- Job: in a camera head that turns without end, hold a slip ring on the axis and two sensors beside a magnetic ring.
- Datum: the turning axis; z 0 is the part's underside, mm.
- Two pillars with M4 threads end at z 0, at (0, ±44).
- Slip ring: body 22 across, hanging through the part; flange 44 across and 4 thick on top, with three M3 holes on a 35 circle, the first on +x.
- Sensors: fixed under the part by M3 screws from above, at (±6, 29.4) and (±6, −29.4). Their gap to the 48 mm ring, nominally 0.4, is set by hand along y. The ring's top is at z −4; nuts and screw ends under the part must stay clear of it.
- On assembly everything passes through a 100 mm bore.
- Load: under 100 g of parts and the slip ring's slight drag. Dry inside.
- One per head, 120 a year.

With under 100 g to hold, stiffness is no worry and a flat plate will do: 2 mm 5052-H32, laser cut and tumbled.

It is 46 mm wide, 1 mm more than the slip ring's flange on each side. Its ends are rounded to a radius of 49.5 mm, so that it goes through the 100 mm bore with 0.5 mm to spare and still keeps 3 mm of metal outside the pillar screws.

The middle hole is 22.4 mm, 0.2 mm clear of the slip ring all round. Three 4.2 mm holes take pressed-in M3 nuts, because the underside cannot be reached once the plate stands on its pillars. The nuts stand 1.5 mm below the plate. Screws M3 × 8, through 4 mm of flange and 2 mm of plate, end 2 mm below it and so 2 mm above the magnetic ring; 10 mm screws would touch it.

The sensors' holes are slots, 3.4 mm wide and 1.2 mm longer than that along y. On its 3 mm screws each sensor so moves by 0.8 mm either way, enough to set a 0.4 mm gap with a feeler.

The model, in CadQuery:

```python
"""Slip ring plate."""

import math
import cadquery as cq

SIDES = (1, -1)
SKIN = 2
CLEAR = {2: 2.4, 3: 3.4, 4: 4.5, 5: 5.5, 6: 6.6}
CLINCH = {3: (4.2, 6.3, 1.5), 4: (5.4, 7.9, 2), 5: (6.4, 8.7, 2), 6: (8.7, 11, 4)}  # hole, body, height
HUB_SPIGOT = 100
PILLAR_Y = 44
SLIP_D = 22
SLIP_PCD = 35
ENCODER_D = 48
READ_HEAD = (20, 10, 12)
READ_GAP = 0.4


def ring(diameter, count, start=0):
    return [(diameter / 2 * math.cos(a), diameter / 2 * math.sin(a)) for a in (math.radians(start + 360 * k / count) for k in range(count))]


PILLAR_POINTS = [(0, s * PILLAR_Y) for s in SIDES]
SLIP_POINTS = ring(SLIP_PCD, 3)
READER_POINTS = [(s * 6, ENCODER_D / 2 + READ_GAP + READ_HEAD[1] / 2) for s in SIDES]  # of an encoder's read head, from the shaft's axis

result = (
    cq.Workplane("XY")
    .circle(HUB_SPIGOT / 2 - 0.5)
    .circle(SLIP_D / 2 + 0.2)
    .pushPoints(PILLAR_POINTS)
    .circle(CLEAR[4] / 2)
    .pushPoints(SLIP_POINTS)
    .circle(CLINCH[3][0] / 2)
    .pushPoints([(x, s * y) for x, y in READER_POINTS for s in SIDES])
    .slot2D(1.2 + CLEAR[3], CLEAR[3], 90)
    .extrude(SKIN)
    .intersect(cq.Workplane("XY").rect(46, HUB_SPIGOT).extrude(SKIN))
)
```
